The most heavily loaded pinion of a micro servo, with 8 teeth, drives the output wheel. It turns on a fixed pin together with a 29-tooth wheel, a separate part whose hole is cut to suit. Datum: the lower end of the pair, mm.

- Pin: Ø0.99, hardened, greased.
- Bronze washers, Ø2, bear at z 0 and z 5.15.
- The 29-tooth wheel occupies z 0 to 1.6 and delivers 0.11 N m at stall on 7.4 V, 0.13 on 8.4 V, and 0.033 running.
- Output wheel: 32 teeth, module 0.3, 20°, shift −0.6, case-hardened, 6 away, z 1.75 to 4.95; it needs 0.40 N m at stall on 7.4 V, 0.46 on 8.4 V.
- 10,000 a year; up to 490 rpm.

At stall on 8.4 V the teeth press with 0.46 / 0.0048 / cos 20° = 102 N over a 3.2 face. That is some 1,870 MPa of contact stress at the pitch point, so the pinion is 16MnCr5, case-hardened.

It is 5.1 long, which leaves 0.05 of end play between the washers. Because the wheel is separate, the hob runs right through from end to end. Over the wheel's 1.6 the teeth are then turned down to Ø2.65. This stub is pressed into a matching toothed hole, and its flanks back up the grip. A 0.2 fillet joins it to the full teeth.

A shift of +0.6 avoids undercut and puts the root circle at 2.01. The bore is 1.02: the press closes it slightly, and it must still run free on 0.99. About 0.5 of wall remains. The upper tooth ends are bevelled, so that the washer bears inside the root circle.

CAD program (CadQuery, mm):

```python
"""Third pinion."""

from math import acos, cos, pi, radians, sin, tan
import cadquery as cq

EDGE = 0.1
MODULE = 0.3
PRESSURE_ANGLE, SHIFT = 20, 0.6  # no pinion is undercut
SLOW_BACKLASH = 0.006


class Gear:
    def __init__(self, teeth, shift, backlash, addendum=1, dedendum=1.25):
        self.teeth = teeth
        self.shift = shift
        self.backlash = backlash
        self.addendum = addendum  # in modules, beyond the shift
        self.dedendum = dedendum

    @property
    def pitch_r(self):
        return MODULE * self.teeth / 2

    @property
    def tip_d(self):
        return 2 * (self.pitch_r + MODULE * (self.shift + self.addendum))

    @property
    def root_d(self):
        return 2 * (self.pitch_r + MODULE * (self.shift - self.dedendum))


PINION_3 = Gear(8, SHIFT, SLOW_BACKLASH, 0.85)
FACE_3 = 1.6
STUB_3 = 2.65
STUB_FILLET = 0.2  # the wheel's countersink clears it
PINION_3_L = 5.1
CROWN = 0.1  # the tooth ends fall back, so that thrust bears inside the root circle
RUN = 0.01
PINION_BORE = 1.02  # of the gears on the pin: it still runs free once the wheel's press has closed it


def polar(r, angle):
    return r * cos(angle), r * sin(angle)


def flank(gear):
    """Radius and half angle of a tooth at its root, along its involute, and at its tip."""
    pressure = radians(PRESSURE_ANGLE)
    base_r = gear.pitch_r * cos(pressure)
    thickness = MODULE * (pi / 2 + 2 * gear.shift * tan(pressure)) - gear.backlash

    def half_angle(r):
        angle = acos(min(base_r / r, 1))
        return thickness / (2 * gear.pitch_r) + tan(pressure) - pressure - tan(angle) + angle

    start = max(base_r, gear.root_d / 2)
    top = gear.tip_d / 2
    return [(r, half_angle(r)) for r in (gear.root_d / 2, start, (start + top) / 2, top)]


def toothed(gear):
    """A gear's outline, with a tooth on +X."""
    root, start, middle, top = flank(gear)
    pitch = 2 * pi / gear.teeth
    outline = cq.Workplane("XY").moveTo(*polar(root[0], -root[1]))
    for k in range(gear.teeth):
        at = k * pitch
        outline = (
            outline
            .lineTo(*polar(start[0], at - start[1]))
            .threePointArc(polar(middle[0], at - middle[1]), polar(top[0], at - top[1]))
            .threePointArc(polar(top[0], at), polar(top[0], at + top[1]))
            .threePointArc(polar(middle[0], at + middle[1]), polar(start[0], at + start[1]))
            .lineTo(*polar(root[0], at + root[1]))
            .threePointArc(polar(root[0], at + pitch / 2), polar(root[0], at + pitch - root[1]))
        )
    return outline.close()


def crowning(gear, length):
    """What is turned off the ends of a pinion's teeth."""
    inner, outer = gear.root_d / 2 + RUN, gear.tip_d / 2 + RUN
    return (
        cq.Workplane("XZ")
        .polyline([(inner, length), (outer, length - CROWN), (outer, length)])
        .close()
        .revolve(360, (0, 0, 0), (0, 1, 0))
    )


gear = PINION_3
length = PINION_3_L
stub_d = STUB_3
stub_l = FACE_3
bore = PINION_BORE

# the stub, with its lead-in and fillet
turned = (
    cq.Workplane("XZ")
    .moveTo(stub_d / 2 - EDGE, 0)
    .lineTo(stub_d / 2, EDGE)
    .lineTo(stub_d / 2, stub_l - STUB_FILLET)
    .tangentArcPoint((STUB_FILLET, STUB_FILLET))
    .lineTo(gear.tip_d, stub_l)
    .lineTo(gear.tip_d, 0)
    .close()
    .revolve(360, (0, 0, 0), (0, 1, 0))
)

result = (
    toothed(gear)
    .extrude(length)
    .cut(turned)
    .cut(crowning(gear, length))
    .cut(cq.Workplane("XY").circle(bore / 2).extrude(length))
    .edges("%CIRCLE")
    .filter(lambda edge: abs(edge.radius() - bore / 2) < 1e-6)
    .chamfer(EDGE)
)
```
